This part closes the cable window in a robot's base and carries the two sockets that the control cabinet plugs into. The window is 176 x 88 mm, in a flat face of about 230 x 148 mm. From the window's centre, six tapped M6 holes lie at ±98 and 0 mm across and ±54 mm up, and a rubber gasket lies between. The power socket has a 63 x 33 mm body and a 93 x 43 mm flange with four M4 screws at 83 x 32 mm. The signal socket has a 23 mm round body and a 36 mm square flange with four M4 screws at 28 x 28 mm. Both flanges are 3 mm thick and screwed on from outside, without loose nuts behind them. The joint must keep out water to IP67. Yearly need: 1,000.

With no nuts behind the sockets, the plate itself has to hold their M4 threads, and that sets its thickness. I take 4.76 mm S235 plate, which gives 4.76 / 0.7 = 6.8 turns; a 3 mm sheet would give 4.3. The threads run right through into the base, so their screws are set with a sealing thread locker; dry, they would let water creep in along the turns and miss IP67.

The plate is 214 x 126 mm with R10 corners, so it overlaps the window by 19 mm all round for the gasket. Six 6.6 mm holes take the M6 screws.

The power socket sits 30 mm to one side of the centre and the signal socket 55 mm to the other, which leaves 20.5 mm between their flanges. The 66 x 36 mm cut-out gives the power socket's body 1.5 mm all round, and the 24 mm hole gives the signal socket's 0.5 mm.

The laser cuts the outline and openings in one go. The eight small threads are drilled and tapped in a jig, and the plate is tumbled and painted with the threads plugged. Paint and rubber would insulate the plate from the base, and it carries a 400 V socket. So a ring 12 mm across round one of the 6.6 mm holes must stay bare on the outside, where the head of the M6 screw bonds the plate to the earthed base. The head is 10 mm across and can sit 0.3 mm off centre, so it still clears the paint; the steel left showing round it is painted over once the screw is tight.

The part in CadQuery (millimetres):

```python
"""Connector plate."""

import cadquery as cq


def corners(x, y):
    return [(x, y), (-x, y), (-x, -y), (x, -y)]


CLEAR = {4: 4.5, 5: 5.5, 6: 6.6, 8: 9, 10: 11, 12: 13.5, 16: 17.5, 20: 22}
PLATE_T = 4.76
PLATE_SIZE = (214, 126)
PLATE_SCREWS = corners(98, 54) + [(0, 54), (0, -54)]
POWER_SOCKET_X, SIGNAL_SOCKET_X, POWER_CUT, SIGNAL_CUT = -30, 55, (66, 36), 24
POWER_SOCKET_SCREWS, SIGNAL_SOCKET_SCREWS = corners(41.5, 16), corners(14, 14)
SOCKET_THREADS = [(POWER_SOCKET_X + x, y) for x, y in POWER_SOCKET_SCREWS] + [(SIGNAL_SOCKET_X + x, y) for x, y in SIGNAL_SOCKET_SCREWS]

# bulkhead housing, size 10 B
power_window = (
    cq.Workplane("XY")
    .center(POWER_SOCKET_X, 0)
    .rect(*POWER_CUT)
    .extrude(PLATE_T)
    .edges("|Z")
    .fillet(2)
)

cover = (
    cq.Workplane("XY")
    .rect(*PLATE_SIZE)
    .extrude(PLATE_T)
    .edges("|Z")
    .fillet(10)
    .faces(">Z")
    .workplane(origin=(0, 0, 0))
    .pushPoints(PLATE_SCREWS)
    .hole(CLEAR[6])
    .pushPoints([(SIGNAL_SOCKET_X, 0)])
    .hole(SIGNAL_CUT)  # M23 flange socket
    .pushPoints(SOCKET_THREADS)
    .hole(4)
    .cut(power_window)
)

result = cover
```
